- Two parallel rods join a front bar to a tail bar. A lane of magazines pushes the front bar back when the lane is full, and a sensor sees the tail bar move.
- Datum: the front bar's rear face, at rest; distances run backward.
- Two fixed aluminium blocks guide each rod in 10.2 mm bores, from 24 to 44 mm and from 84 to 104 mm.
- At rest the tail bar's front face lies against the second block, at 104 mm.
- Both bars are 10 mm thick, with countersunk holes for M5 x 20 screws.
- A coil spring of 11.4 mm inside diameter surrounds the rod between front bar and first block.
- Travel: 15 mm, to a fixed pin behind the tail bar. At the pin the pair can be pressed with 200 N.
- No lubrication. 40 a year.

The rod has to slide dry in plain aluminium bores for years without rusting, so it is stainless. Grade 303 turns and taps cleanly.

A 10 mm diameter leaves 0.2 mm of play in the bores. The two blocks support it over 80 mm from outer face to outer face, so it stays straight enough not to jam. The same diameter leaves 0.7 mm all round inside the spring, which the rod keeps from buckling.

Length is the distance between the two bars, 104 mm. Both ends are faced, chamfered by 0.5 mm and tapped M5, 12 mm deep; the screws reach in 10 mm. The ends are alike, so the rod fits either way round.

Against the pin each rod takes 100 N in compression. Over the tapped end, 78 - 20 = 58 mm², that is under 2 MPa: size follows from guiding, not from strength.

The model, in CadQuery:

```python
"""Feeler rod, drawn upright: z = 0 lies on the front bar's rear face, and z runs backward."""

import cadquery as cq

PITCH = {3: 0.5, 4: 0.7, 5: 0.8, 6: 1, 8: 1.25, 12: 1.75, 16: 2}


def run(start, length):
    return tuple(sorted((start, start + length)))


def size(ends):
    return ends[1] - ends[0]


MAG_W = 120
STATION_Y = 405
STATION_GAP = 2
SPENT_Y = STATION_Y - MAG_W - STATION_GAP
GUIDE_L = 860
CROSSING = (SPENT_Y - MAG_W / 2 - 1, STATION_Y - MAG_W / 2 + 3)
LANE_STOP_Y = run(CROSSING[1] + GUIDE_L + 2, 20)
STOPS_APART = 60
FEELER_ROD_D = 10
FEELER_SPRING_L = 24
FEELER_RODS_Y = (LANE_STOP_Y[0] - FEELER_SPRING_L, LANE_STOP_Y[1] + STOPS_APART)


def thread(body, d, depth, end):
    """A blind thread, drilled three pitches deeper."""
    body = body.faces(end).workplane().hole(d, depth)
    core = round(d - PITCH[d] + 0.001, 1)
    return body.faces(end).workplane().hole(core, depth + 3 * PITCH[d])


d = FEELER_ROD_D
length = size(FEELER_RODS_Y)
screw = 5
depth = 12
edge = 0.5

bar = cq.Workplane("XY").circle(d / 2).extrude(length).edges("%CIRCLE").chamfer(edge)
bar = thread(bar, screw, depth, "<Z")
bar = thread(bar, screw, depth, ">Z")

result = bar
```
